Air is drawn through a round opening in a robot's floor into a fan housing that stands over it, and none may leak in between the two. All radii are from the fan's axis. The opening in the floor reaches 29.3 mm. The housing's underside is flat from its inlet, at 15.5 mm, out to about 41.7 mm, and it is held 1.4 mm above the floor by four screws at 51 mm. The pressure difference is about 3.4 kPa. The fan turns at up to 19,500 rpm, so anything that keeps its hum out of the floor helps. The air is damp. We build 50,000 robots a year, with one of these in each.

The gap is fixed by the screw bosses, so the gasket has to fill it without holding the housing up. Soft closed-cell EPDM foam does that, and it passes on less vibration than a hard seal. Open-cell foam won't do: at this squeeze it would leak air and soak up the damp.

The ring is 2 mm thick, and the 1.4 mm gap squeezes it by 30%. That takes up unevenness in two large mouldings and still pushes back lightly.

Its inner radius of 31 mm stays 1.7 mm outside the opening, so the foam can't hang into the air stream. Its outer radius of 39 mm stays inside the flat of the housing by 2.7 mm. The 8 mm width between them seals easily against 3.4 kPa and gives the adhesive enough area.

It is a flat ring, die-cut from self-adhesive sheet and stuck to the floor before the fan goes in.

The model, in OpenSCAD:

```openscad
// Fan gasket.

$fn = 180;

GASKET_R = [31.0, 39.0];
GASKET_T = 2.0;
eps = 0.01;

difference() {
    cylinder(r = GASKET_R[1], h = GASKET_T);
    translate([0, 0, -eps])
        cylinder(r = GASKET_R[0], h = GASKET_T + 2 * eps);
}
```
